- Caps one end of a stator tooth, so that a coil can be wound straight onto it. Twelve teeth, both ends: 288,000 a year.
- Datum: end of the stack; radii from the motor's axis.
- Tooth: 11 wide, with 10 of winding length between shoe (radius 42) and yoke (52). A 0.25 film lines the slots.
- Coil: 102 turns of wire, 0.52 over the enamel, building up 3.4 per side at the shoe and 5.5 at the yoke.
- At the rear end, two 1.2 x 8 terminal pins at radius 54.8, 3.2 either side of the tooth's middle, take the coil's ends. A circuit board lies on top, 8 above the datum.
- At the front end, an 80 mm steel disc on the motor's axis stands 4 to 9 above the datum.
- Up to 150 V effective, in pulses of about 280 V from a 200 V amplifier (200 × √2), and about 120 °C; flame-retardant.

One moulding serves both ends; the front ones leave their pin sockets empty. At 288,000 a year that saves a second mould. PBT-GF30 V0 insulates, stays stiff at 120 °C and meets the flame demand.

A 1.5 cap covers the tooth's end, with rounded edges for the wire. Two skirts, 1 thick and 6 long, slide inside the slot film with 0.1 of play, so no bare steel faces the coil at the joint.

The guards follow the coil: 20.5 wide at the shoe and 24.8 at the yoke. They are 8 high, so the board rests on them while the coil's head, 1.5 + 5.5 = 7, stays below it. The inner guard's rib ends at radius 41.15, clear of the 80 mm disc by 1.15.

The sockets are 3.4 across, each tied to the outer guard by a rib, and 1.5 notches lead the wire to them. Everything draws from a parting at the stack's end, without slides.

The part in CadQuery (millimetres):

```python
"""Tooth insulator. The end of a bobbin: x runs outward from the middle of the tooth, z = 0 is the end of the stack."""

from math import radians, tan
import cadquery as cq

TOOTH_W = 11
SHOE = 42
ROOT = 52
FILM_T = 0.25
SKIRT_PLAY, SKIRT_T, SKIRT_L, SKIRT_DRAFT = 0.1, 1, 6, 0.5
CAP_T, GUARD_H, INNER_GUARD_W, OUTER_GUARD_W, GUARD_RIB = 1.5, 8, 20.5, 24.8, (1.2, 1.2)  # the 80 mm steel disc stands inside the ribs
COIL_R = 1
BOBBIN_WALL = FILM_T + SKIRT_PLAY + SKIRT_T
BOBBIN_HALF, COIL_FROM, COIL_TO = TOOTH_W / 2 + BOBBIN_WALL, SHOE + BOBBIN_WALL, ROOT - BOBBIN_WALL
TERMINAL_AT, TERMINAL_SIDE, TERMINAL_PIN, TERMINAL_PRESS = 54.8, 3.2, (1.2, 8), 0.01  # the pin holds by the knurl on its foot
TERMINAL_BOSS_D, TERMINAL_BOSS_H, TERMINAL_FLOOR, TERMINAL_RIB, WIRE_NOTCH = 3.4, 5.5, 2.6, 1.2, 1.5


def lean(height, angle):
    return height * tan(radians(angle))


middle, inside = (SHOE + ROOT) / 2, (COIL_TO - COIL_FROM) / 2
half, web = inside + SKIRT_T, BOBBIN_HALF - SKIRT_T
terminals = [(TERMINAL_AT - middle, side * TERMINAL_SIDE) for side in (-1, 1)]


def channel(z, inset):
    """The skirt's closed outline at height z, with every side moved in by inset."""
    r = 0.4 - inset
    outer, inner = half - inset, inside + inset
    bottom, top = web + inset, BOBBIN_HALF - inset
    outer_end, inner_end = OUTER_GUARD_W / 2 - inset, INNER_GUARD_W / 2 - inset
    return (
        cq.Workplane("XY", origin=(0, 0, z))
        .moveTo(-outer + r, bottom)
        .lineTo(outer - r, bottom)
        .tangentArcPoint((outer, bottom + r), relative=False)
        .lineTo(outer, outer_end)
        .lineTo(inner, outer_end)
        .lineTo(inner, top)
        .lineTo(-inner, top)
        .lineTo(-inner, inner_end)
        .lineTo(-outer, inner_end)
        .lineTo(-outer, bottom + r)
        .tangentArcPoint((-outer + r, bottom), relative=False)
        .close()
        .val()
    )


# a skirt on each side of the tooth goes into the slot's liner
skirt = cq.Solid.makeLoft([channel(0, 0), channel(-SKIRT_L, lean(SKIRT_L, SKIRT_DRAFT))])
insulator = cq.Workplane(obj=skirt).mirror("XZ", union=True)

# the cap over the tooth's end, and the two guards that keep the coil on it
cap = (
    cq.Workplane("XY")
    .box(2 * inside + SKIRT_T, 2 * BOBBIN_HALF, CAP_T, centered=(True, True, False))
    .edges("|X and >Z")
    .fillet(COIL_R)
)
guard_outline = (
    cq.Sketch()
    .push([(-inside - SKIRT_T / 2, 0)])
    .rect(SKIRT_T, INNER_GUARD_W)
    .reset()
    .push([(-half - GUARD_RIB[0] / 2, 0)])
    .rect(*GUARD_RIB)
    .reset()
    .push([(inside + SKIRT_T / 2, 0)])
    .rect(SKIRT_T, OUTER_GUARD_W)
    .reset()
    .clean()
)
guards = cq.Workplane("XY").placeSketch(guard_outline).extrude(GUARD_H, taper=SKIRT_DRAFT)
insulator = insulator.union(cap).union(guards)

# sockets for the terminal pins, each tied to the outer guard by a rib, and notches that lead the coil's ends to them
rib_l = TERMINAL_AT - COIL_TO - SKIRT_T / 2
ribs = (
    cq.Workplane("XY")
    .pushPoints([(x - rib_l / 2, y) for x, y in terminals])
    .rect(rib_l, TERMINAL_RIB)
    .extrude(TERMINAL_BOSS_H, taper=SKIRT_DRAFT)
)
boss = cq.Solid.makeCone(
    TERMINAL_BOSS_D / 2, TERMINAL_BOSS_D / 2 - lean(TERMINAL_BOSS_H, SKIRT_DRAFT), TERMINAL_BOSS_H
)
bosses = cq.Workplane("XY").pushPoints(terminals).eachpoint(lambda loc: boss.moved(loc))
sockets = (
    cq.Workplane("XY", origin=(0, 0, TERMINAL_FLOOR))
    .pushPoints(terminals)
    .circle((TERMINAL_PIN[0] - TERMINAL_PRESS) / 2)
    .extrude(GUARD_H)
)
insulator = insulator.union(ribs).union(bosses).cut(sockets)

flare = 2 * lean(GUARD_H, 3)
notch = (
    cq.Workplane("XY", origin=(inside, 0, TERMINAL_BOSS_H))
    .rect(3 * SKIRT_T, WIRE_NOTCH)
    .workplane(offset=GUARD_H)
    .rect(3 * SKIRT_T + flare, WIRE_NOTCH + flare)
    .loft()
)
for _, y in terminals:
    insulator = insulator.cut(notch.translate((0, y, 0)))

result = insulator
```
